Design the stud by which a robot's chuck pulls a pallet onto its seat. Heights are in mm below the seat.

- Above the seat: aluminium adapter with a 25 mm locating hole, 5.5 deep. An M12 screw comes through it and reaches 20 below the seat. Its head lies under the pallet, which four other screws hold to the adapter.
- Around the stud: a hardened socket, 32 mm at the seat, tapering 5° a side for 8 mm to centre the stud, then a 30.2 mm bore with its floor at 35.
- Eight 10 mm balls with centres at 21.5: radius 17 when clamped, 20.15 when open. They must draw the stud downward into the chuck, away from the pallet.
- Pull: 15 kN at every clamp, 30 kN at peaks.
- 300,000 changes with some grease, chips and coolant. This is the piece meant to wear, so it must be quick to replace.

Quantity: 300 a year.

The balls bear on the stud in small spots, so it needs a very hard skin over a tough core. It is turned from 16MnCr5, case-hardened 1.5 mm deep to 60 HRC, ground on its fits and flank, and blackened. The thread is masked from the carburising, since a case that deep would make it brittle right through.

The 30 mm head passes the open balls with 0.15 mm to spare. Behind it, the flank is a hollow of radius 5.9 mm, close to the ball's 5, which spreads the contact far better than a plain cone. It runs on as a 35° cone into a 23 mm groove. That is the weakest section: with the thread's 12 mm taken out, 30,000 / 302 mm² = 99 MPa.

The collar repeats the socket's taper with 0.01 mm of play all round, and a 5 mm spigot locates the stud in the adapter. The M12 thread runs right through, and one screw holds the stud. The screw's head lies under the pallet, so the pallet's four screws come out first: a change takes five screws. The stud ends 33.5 mm below the seat, 1.5 mm short of the socket's floor.

The part in OpenSCAD (millimetres):

```openscad
// Pull stud.

$fn = 96;

HEIGHT = 60;
LEAD_IN = 0.5;
SEAT_Z = HEIGHT + 0.5;  // SEAT_Z and BALL_Z are heights above the chuck's back; the stud is drawn with the seat at z = 0 and the adapter above it
MOUTH_D = 32;
MOUTH_L = 8;
MOUTH_TAPER = 5;
LOCATING = 0.02;
RELIEF_W = 1;
RELIEF_DEPTH = 0.3;
GRIND_STOCK = 0.15;
BALL_D = 10;
BALL_Z = 39;
BALL_CLAMPED_R = 17;
STUD_SPIGOT_D = 25;
STUD_SPIGOT_L = 5;
NECK_D = 24;
STUD_HEAD_D = 30;
STUD_L = 33.5;
STUD_SPIGOT_PLAY = 0.01;
STUD_THREAD = 12;
FLANK_R = 5.9;
CONTACT_ANGLE = 62;
CONE_ANGLE = 35;
FLANK_EDGE = 0.1;
STUD_GROOVE_D = 23;
STUD_GROOVE_R = 3;
STUD_GROOVE_END = 20;
STUD_GROOVE_RUN_OUT = 2;

// The round-bottomed groove at a ground shoulder, with its middle at height z.
module relief(z, d) {
    translate([d / 2 - RELIEF_DEPTH, z])
        hull()
            for (x = [RELIEF_W / 2, 3 * RELIEF_W / 2])
                translate([x, 0])
                    circle(d = RELIEF_W);
}

// Radius of the socket's centring taper at that depth under the seat.
function taper_r(depth) = MOUTH_D / 2 - depth * tan(MOUTH_TAPER);

// From the spigot's end over the centring collar and the neck into the groove; the seat is at 0.
function stud_back() =
    let (
        spigot = (STUD_SPIGOT_D - STUD_SPIGOT_PLAY) / 2,
        play = LOCATING / 2,
        collar_top = taper_r(LEAD_IN) - play,
        collar_foot = taper_r(MOUTH_L) - play
    )
    [
        [spigot - 1, STUD_SPIGOT_L],
        [spigot, STUD_SPIGOT_L - 1],
        [spigot, 0],
        [collar_top - LEAD_IN, 0],
        [collar_top, -LEAD_IN],
        [collar_foot, -MOUTH_L],
        [NECK_D / 2, -MOUTH_L - (collar_foot - NECK_D / 2)],
        [NECK_D / 2, STUD_GROOVE_RUN_OUT - STUD_GROOVE_END],
        [STUD_GROOVE_D / 2, -STUD_GROOVE_END]
    ];

function arc(r, z, radius, start, end, steps = 16) = [
    for (k = [0 : steps])
        let (t = start + (end - start) * k / steps)
        [r - radius * cos(t), z - radius * sin(t)]
];

// The groove's fillet and the hollow flank, each as points along its arc; the cone lies between them.
function stud_flank() =
    let (
        offset = FLANK_R - BALL_D / 2,
        r = BALL_CLAMPED_R + offset * cos(CONTACT_ANGLE),
        z = BALL_Z - SEAT_Z + offset * sin(CONTACT_ANGLE),
        rim = acos((r - STUD_HEAD_D / 2 + FLANK_EDGE) / FLANK_R),
        fillet_r = STUD_GROOVE_D / 2 + STUD_GROOVE_R,
        fillet_z = z + ((r - fillet_r) * cos(CONE_ANGLE) - FLANK_R + STUD_GROOVE_R) / sin(CONE_ANGLE)
    )
    [
        arc(fillet_r, fillet_z, STUD_GROOVE_R, 0, CONE_ANGLE),
        arc(r, z, FLANK_R, CONE_ANGLE, rim)
    ];

// From the flank's broken edge to the nose.
function stud_head() =
    let (
        head = STUD_HEAD_D / 2,
        flank = stud_flank()[1],
        edge_z = flank[len(flank) - 1][1]
    )
    [
        [head, edge_z - 2 * FLANK_EDGE],
        [head, 2 - STUD_L],
        [head - 1.5, -STUD_L]
    ];

// The threaded hole's core, chamfered at both ends.
function stud_bore() = [
    [STUD_THREAD / 2 + 1, -STUD_L],
    [STUD_THREAD / 2, 1 - STUD_L],
    [STUD_THREAD / 2, STUD_SPIGOT_L - 1],
    [STUD_THREAD / 2 + 1, STUD_SPIGOT_L]
];

STUD_RELIEF = [GRIND_STOCK + RELIEF_W / 2, STUD_SPIGOT_D];

module stud() {
    groove_and_flank = stud_flank();
    rotate_extrude()
        difference() {
            polygon(concat(
                stud_head(),
                stud_bore(),
                stud_back(),
                groove_and_flank[0],
                groove_and_flank[1]
            ));
            relief(STUD_RELIEF[0], STUD_RELIEF[1]);
        }
}

stud();
```
